- Rear cover of a robot's head. A dealer takes it off to reach the eye boards; face and crown stay on.
- Heights are from the neck's top, depths from the upright plane in which this cover meets the face.
- Along that plane the face is about 173 mm wide at 116 mm up, and 88 mm at the neck. Strips behind its jaw locate this cover's edge.
- The crown's rim is at 155 mm up and stands about 2 mm proud of the head.
- Two threaded M4 posts point rearward on the centreline, at 111 and 127 mm up. They end about 95 mm behind the plane.
- Two ear discs, 76 mm across, are bonded to this cover. Their centres are 10 mm behind the plane, 113 mm up.
- Indoor use; painted in the robot's second colour.

This cover has to come off backward and leave the crown behind. It stops 0.2 mm below the crown's rim and isn't lapped under it, so nothing hooks when it is drawn away. The crown, standing proud, shades the joint.

It is a 2.5 mm ABS shell, formed over a tool, routed and painted. A draft of 3° from the parting frees it from the tool.

Screws go straight into the two posts through 4.5 mm holes. The shell is curved there, so each hole has a flat 10 mm seat, about 0.6 mm deep, for the screw's head. Two screws also keep the cover from turning about either one, while the strips behind the jaw hold its lower edge.

At each side a round cut-out of 76.4 mm takes an ear that is 76 mm across at its foot, which leaves a 0.2 mm glue gap there. At the cut-out's rear the cover's outer face is only about 75 mm from the head's middle, and its inner face about 72 mm. As drawn, the ear's rim starts 76 mm out, so it doesn't reach the cover there and leaves a slit of about 1 mm. Before the parts are made, the ear's designer must start the rim 4 mm further in, at 72 mm, and keep it 76 mm across at its foot; the cut-out is drawn for that ear. The ear's 3° taper widens the gap by 0.05 mm for each mm outward, to about 0.9 mm at the parting, where the cover's outer face is about 85 mm out. The ear is therefore bonded with a two-part methacrylate adhesive, which fills such a gap; a thin solvent cement wouldn't. Most of each ear lies behind the parting, so the ears leave with this cover.

The part in CadQuery (millimetres):

```python
"""Head back. z counts from the floor, and the neck's top is at z = 1272; y points rearward from the plane where the cover meets the face."""

import math
import cadquery as cq

HEAD_ROWS = (
    (1262, 24, 28, 24, 55, 55, 55),
    (1272, 44, 54, 45, 55, 52, 55),
    (1289, 58, 77, 59, 56, 48, 55),
    (1317, 77, 92, 77, 59, 44, 56),
    (1350, 85.5, 100, 92, 65, 40, 57),
    (1388, 86.5, 102, 98, 68, 42, 57),
    (1428, 83, 95, 93, 65, 48, 57),
    (1459, 68, 78, 76, 59, 53, 56),
    (1481, 41, 48, 47, 55, 55, 55),
    (1490, 18, 21, 21, 55, 55, 55),
    (1492, 5, 6, 6, 55, 55, 55))
DRAFT = 3  # each half leans in from the parting to leave its forming tool
RUN_ON = 12  # the skin runs on past the parting, where the sheet is trimmed
BOND = 0.2
WALL = 2.5
NECK_TOP = 1272
CROWN_Z = 1427
EAR_AT = (10, 1385)
EAR_D = 76
CLEAR = {3: 3.4, 4: 4.5, 5: 5.5, 6: 6.6, 8: 9}  # clearance holes
SPOT_FACE = 10
HEAD_SCREWS_Z = (1383, 1399)
FAR = 400  # clear of any piece


def running(lengths):
    """The running total of the lengths, from 0."""
    totals = [0]
    for length in lengths:
        totals.append(totals[-1] + length)
    return totals


def count_up_to(values, limit):
    """How many of the values are no greater than the limit."""
    return sum(value <= limit for value in values)


def flowing(rows, step):
    """Rows at even steps on a smooth curve through the given ones."""
    spans = [math.dist(a[:6], b[:6]) for a, b in zip(rows, rows[1:])]
    rates = [[(q - p) / h for p, q in zip(a, b)] for a, b, h in zip(rows, rows[1:], spans)]
    slopes = [*rates, rates[-1]]
    for _ in range(20):
        for i, (g, h) in enumerate(zip(spans, spans[1:]), 1):
            slopes[i] = [(3 * (h * p + g * q) - h * a - g * b) / (2 * (g + h)) for p, q, a, b in zip(rates[i - 1], rates[i], slopes[i - 1], slopes[i + 1])]
    run, out = running(spans), []
    count = round(run[-1] / step)
    for s in (run[-1] * i / count for i in range(count + 1)):
        k = min(count_up_to(run, s), len(spans)) - 1
        h, t = spans[k], (s - run[k]) / spans[k]
        out.append(tuple((1 + 2 * t) * (1 - t) ** 2 * a + t * (1 - t) ** 2 * h * p + t * t * (3 - 2 * t) * b + t * t * (t - 1) * h * q for a, b, p, q in zip(rows[k], rows[k + 1], slopes[k], slopes[k + 1])))
    return tuple(out)


def upright(rows, step):
    return flowing([(-half, z, half, z, front, back, rear) for z, half, front, back, flank, crest, rear in rows], step)


HEAD = upright(HEAD_ROWS, 13)


def quarter(row):
    """A quarter of a row's section from the parting to the crest, as across + i depth."""
    wide, depth, rear = row[2], row[5], row[6] / 100
    lean = math.tan(math.radians(DRAFT))
    a, b, c, d = complex(wide, 0), complex(wide - lean * rear * depth, rear * depth), complex(rear * wide, depth), complex(0, depth)
    return [(1 - t) ** 3 * a + 3 * t * (1 - t) ** 2 * b + 3 * t * t * (1 - t) * c + t**3 * d for t in (i / 300 for i in range(301))]


def half_section(row, count=14):
    """Points at even steps from one side over the crest to the other."""
    curve = quarter(row)
    fine = [curve[0] + RUN_ON * complex(math.tan(math.radians(DRAFT)), -1), *curve]
    run = running(abs(q - p) for p, q in zip(fine, fine[1:]))
    spots = [(min(count_up_to(run, s), len(run) - 1) - 1, s) for s in (run[-1] * k / count for k in range(count + 1))]
    points = [fine[i] + (fine[i + 1] - fine[i]) * (s - run[i]) / (run[i + 1] - run[i]) for i, s in spots]
    return [cq.Vector(p.real, p.imag, row[1]) for p in [-p.conjugate() for p in points[:-1]] + points[::-1]]


def skin(rows, out=0):
    """The solid inside the skin's back half, grown by out."""
    grid = [half_section(row) for row in rows]
    wires, count = [], len(grid[0])
    for i, line in enumerate(grid):
        below, above = grid[max(i - 1, 0)], grid[min(i + 1, len(grid) - 1)]
        points = []
        for j, point in enumerate(line):
            across = line[min(j + 1, count - 1)] - line[max(j - 1, 0)]
            normal = (above[j] - below[j]).cross(across).normalized()
            points.append(point + normal * out)
        if i in (0, len(grid) - 1):  # the end sections stay flat
            level = sum(p.z for p in points) / count
            points = [cq.Vector(p.x, p.y, level) for p in points]
        curve = cq.Edge.makeSpline(points, parameters=list(range(count)))
        wires.append(cq.Wire.assembleEdges([curve, cq.Edge.makeLine(points[-1], points[0])]))
    return cq.Workplane(obj=cq.Solid.makeLoft(wires))


def shell(rows, inner, outer, low, high, seam=BOND):
    """The wall between two offsets of the skin, trimmed at the parting and at two heights."""
    room = (
        cq.Workplane("XY", origin=(0, (FAR + seam) / 2, low))
        .box(2 * FAR, FAR, high - low, centered=(True, True, False))
    )
    return skin(rows, outer).intersect(room).cut(skin(rows, inner))


def depth_at(rows, z):
    """The depth of the crest at a height."""
    k = min(max(count_up_to([row[1] for row in rows], z) - 2, 0), len(rows) - 4)
    near = rows[k:k + 4]
    weights = [math.prod((z - other[1]) / (row[1] - other[1]) for other in near if other is not row) for row in near]
    return sum(w * row[5] for w, row in zip(weights, near))


HEAD_SEATS = [(0, round(depth_at(HEAD, z) - 0.6, 1), z) for z in HEAD_SCREWS_Z]

ear = cq.Workplane("YZ", origin=(0, *EAR_AT)).circle(EAR_D / 2 + BOND).extrude(FAR / 2, both=True)
head = shell(HEAD, -WALL, 0, NECK_TOP + BOND, CROWN_Z - BOND).cut(ear)

for seat in HEAD_SEATS:
    plane = cq.Workplane("XZ", origin=seat)
    head = head.cut(plane.circle(SPOT_FACE / 2).extrude(-5))
    head = head.cut(plane.circle(CLEAR[4] / 2).extrude(10, both=True))

result = head
```
